Between a plastic terminal and the steel panel that it is mounted in, a seal must keep out dust and sprayed water at 0 to 50 °C. The terminal's frame, 165.8 × 89.6 mm with 3.5 mm corners, passes through a 167 × 91 mm cut-out on the same centre. Round the frame is a flat ledge that ends at 177.6 × 101.4 mm. Metal brackets fix the gap between ledge and panel at 2 mm, give or take 0.2 mm, and the seal's push loads them, so it should be soft. It must stay on the terminal when that is taken off, yet be renewable in service. Yearly need: 5,000.

The gap is fixed, so the free thickness sets the squeeze. Foam 3 mm thick closes by a third, and stays between 27 and 40% over the gap's tolerance. Closed cells keep water from soaking through, and foam pushes back far less than solid rubber would at that squeeze.

The ring is 177.4 × 101.2 mm outside and 166.4 × 90.2 mm inside. It clears the frame by 0.3 mm a side, is 5.5 mm wide, and laps the panel by about 5 mm beyond the cut-out.

A steel-rule die cuts it in one piece from adhesive-backed sheet, so there is no joint to leak at a corner. The adhesive holds it to the ledge, and a worn ring peels off.

The model, in CadQuery:

```python
"""Panel gasket."""

import cadquery as cq

CASE_L = 180.4
CASE_W = 104.2
CASE_R = 8
FRAME_L = 165.8
FRAME_W = 89.6
FRAME_R = 3.5
GASKET_T, GASKET_OUTSIDE, GASKET_INSIDE = 3, (CASE_L - 3, CASE_W - 3, CASE_R - 1.5), (FRAME_L + 0.6, FRAME_W + 0.6, FRAME_R + 0.3)


def rounded_plate(length, width, radius):
    return (
        cq.Workplane("XY")
        .rect(length, width)
        .extrude(GASKET_T)
        .edges("|Z")
        .fillet(radius)
    )


gasket = rounded_plate(*GASKET_OUTSIDE).cut(rounded_plate(*GASKET_INSIDE))

result = gasket
```
